- The strongest objective lens of a toy microscope: forms an image of the specimen enlarged 15 to 16 times.
- Along the optical axis, from the lens's principal planes: specimen 6.3 mm below, image 98 mm above.
- Seat: a bore of 6.72 mm with a ledge open 5.2 mm across. The ledge narrows to 3.4 mm, 0.5 mm further down.
- A ring presses on the rim from above. It is open 5.2 mm across at the rim and closes to a 1.2 mm aperture 0.8 mm higher.
- Dropped in by hand, with no check of which way up it is.
- Indoors; cheap; 200,000 a year.

The two distances fix the focal length: 1/(1/6.3 + 1/98) = 5.9 mm. In acrylic, with an index of 1.49, two equal faces of 5.4 mm radius give that. Equal faces also mean the lens can't go in upside down.

At this volume it is moulded between polished inserts, with no grinding.

The curved part is 4.4 mm across, inside the 5.2 mm openings, so ledge and ring touch only the flat rim. Each dome rises 0.47 mm and stays 0.33 mm short of the aperture above. The rim is 6.6 mm across, for 0.06 mm of play each side, and 1.2 mm thick.

The gate would leave a stub that pushes the lens off centre. A flat cut 0.45 mm into the rim gives it 0.45 + 0.06 = 0.51 mm of room.

The part in CadQuery (millimetres):

```python
"""Long lens."""

import cadquery as cq

OBJECTIVES = {"Short": (12.5, 12.2), "Middle": (18, 8), "Long": (21, 5.4)}  # barrel length; lens radius for 100x, 170x and 260x in all
LENS_D = 6.6
LENS_T = 1.2
LENS_CLEAR = 4.4
GATE_FLAT = 0.45  # on each lens's rim, so that the gate's stub clears the seat
SIDE = "XZ"  # plane of the lens's profile: x and height


def lens(d, t, clear, radius):
    """Biconvex, with a flat rim to hold it by; z = 0 is the rim's underside."""
    rise = radius - (radius**2 - clear**2 / 4) ** 0.5
    drop = radius - (radius**2 - clear**2 / 16) ** 0.5  # from the crown, halfway out to the rim
    body = (
        cq.Workplane(SIDE)
        .moveTo(0, t + rise)
        .threePointArc((clear / 4, t + rise - drop), (clear / 2, t))
        .lineTo(d / 2, t)
        .lineTo(d / 2, 0)
        .lineTo(clear / 2, 0)
        .threePointArc((clear / 4, drop - rise), (0, -rise))
        .close()
        .revolve(360, (0, 0), (0, 1))
    )
    gate = cq.Workplane("XY", origin=(d / 2 - GATE_FLAT, 0, t / 2)).box(
        d, 2 * d, 2 * d, centered=(False, True, True)
    )
    return body.cut(gate)


radius = OBJECTIVES["Long"][1]

result = lens(LENS_D, LENS_T, LENS_CLEAR, radius)
```
